A liquid valve and a flow meter sit below and electronics above this divider in a spraying robot's welded cabinet, where its top lies 142 mm above the floor's underside, between end walls at x = 1.2 and 398.8 mm and side frames at y = ±163.8 mm. At this height each frame is open from x = 28 to 372 mm for a door, through which hands reach in; the shut door's sheet stands 20 mm beyond the frame's inner face. The divider carries a 6 kg battery, 260 mm long in y, held by M4 screws at (102,±144), and electrical units on M4 screws at (190,83), (275,83), (358,83), (205,−152), (205,−68), (268,−152), (268,−88), (340,−152) and (340,−68), all driven from above. Cables up to 6.5 mm thick cross it at y −12, x 197, 213, 229, 245 and 261, and at (386,−60), (322,135) and (285,142); an arm on the end wall pushes edgewise with about 100 N, pesticide may splash from below, and the yearly need is 200.

A flat laser-cut sheet is enough, because the cabinet can hold it along both end walls and, for 26.8 mm at each corner, on the door frames. It measures 397.6 x 327.6 mm, fills the space between walls and frames, and is welded there, so it needs no flanges of its own. Stainless 304 suits the welded cabinet and the splashes.

The battery sets the gauge. The long edges are free across the door openings, so the sheet carries it from end wall to end wall. Taken as a loose strip 260 mm wide, the sheet sees 60 N x 100.8 mm x 296.8 mm / 397.6 mm = 4.5 N m. At 1.5 mm thick the section modulus is 98 mm³ and the stress 46 MPa, well below the yield of about 210 MPa. The edgewise push of the arm is small too: even on hinged ends, with its long edges free, the sheet would buckle only at about 1,100 N.

Eleven 5.4 mm holes take M4 clinch nuts from below, so every unit can be screwed down from above with one tool. Eight 10 mm holes take rubber sealing grommets, which protect the cables from the cut edge. Each has a membrane that grips its cable, because the 7.4 mm bore of a plain grommet is wider than even the thickest cable and would let splashes up.

The long edges are broken by 0.2 mm on both faces, because hands reach in over them through the doors and a laser-cut edge is sharp.

The sheet ends at the door frames, which leaves a 20 mm gap between each long edge and the shut door. Splashes would reach the electronics there, so the doors' designer is asked for a strip of closed-cell EPDM foam inside each door, centred on the sheet's edge. It is 15 mm high, and 22 mm deep so that the edge presses 2 mm into it. Its length is 350 mm, to fill the rim round the door opening, which is 349.6 mm wide inside; a strip only as long as the 344 mm opening would leave 2.8 mm open at each end. A notch of 5 x 5 mm at each end clears the door's gasket. The strip is glued in once the door hangs, as the rim would block it while the door is moved sideways into place.

The model, in build123d:

```python
"""Partition. Shelf between the wet bay and the electronics.

x and y are the cabinet's; z = 0 is the sheet's underside, 140.5 mm above the underside of the cabinet's floor.
"""

from build123d import *

SKIN = 1.2
SHEET = 1.5
EDGE_BREAK = 0.2  # on the long edges, where hands reach in through the doors
CLINCH = {4: (5.4, 7.9, 2), 6: (8.7, 11, 4)}  # shank, body, height
GROMMET_HOLE = 10  # for sealing grommets
CAB_L = 400
FRAME_Y = 165
FLOOR_STOP = (285, 142)
BATTERY_X = 102
BATTERY_SIZE = (100, 260, 150)
STRAP_BOLT_Y = BATTERY_SIZE[1] / 2 + 14
PANEL_Y = 30
PANEL_BOLTS = [(x, PANEL_Y + 53) for x in (190, 275, 358)]
BOARD_AT = (253, 200)
SOCKET_PITCH, SOCKET_ROW = 16, 37
SOCKET_NAMES = [["button", "home", "flow", "valve", "pump", "coil", "supply", "bus"],
                ["climate", "range", "odometer", "marker", "level", "doors", "stop", "modem"]]
SOCKETS = {name: ((k - 3.5) * SOCKET_PITCH, row) for row, names in zip((-SOCKET_ROW, SOCKET_ROW), SOCKET_NAMES) for k, name in enumerate(names)}
GROMMET_Y = -12
GROMMETS = [(BOARD_AT[0] + SOCKETS[name][0], GROMMET_Y) for name in SOCKET_NAMES[0][:5]] + [(386, -60), (322, 135), FLOOR_STOP]
EAR = 7  # screw holes beyond the case of a bought module
BREAKER, CONTACTOR, TERMINALS = (36, 70, 65), (44, 50, 55), (40, 70, 30)
BREAKER_AT, CONTACTOR_AT, TERMINALS_AT = (205, -110), (268, -120), (340, -110)  # (x, y)


def ears(at, size, lying=False):
    reach = size[1] / 2 + EAR
    return [(at[0] + a * reach, at[1]) if lying else (at[0], at[1] + a * reach) for a in (-1, 1)]


STRAP_BOLTS = [(BATTERY_X, a * STRAP_BOLT_Y) for a in (-1, 1)]
SWITCHGEAR_BOLTS = ears(BREAKER_AT, BREAKER) + ears(CONTACTOR_AT, CONTACTOR) + ears(TERMINALS_AT, TERMINALS)
SHELF_NUTS = STRAP_BOLTS + PANEL_BOLTS + SWITCHGEAR_BOLTS


def holes(d, at):
    """Round holes in the sketch being drawn."""
    with Locations(*at):
        Circle(d / 2, mode=Mode.SUBTRACT)


with BuildPart() as shelf:
    with BuildSketch():
        with Locations((CAB_L / 2, 0)):
            Rectangle(CAB_L - 2 * SKIN, 2 * (FRAME_Y - SKIN))
        holes(CLINCH[4][0], SHELF_NUTS)
        holes(GROMMET_HOLE, GROMMETS)
    extrude(amount=SHEET)
    chamfer(shelf.edges().filter_by(Axis.X), EDGE_BREAK)

result = shelf.part
```
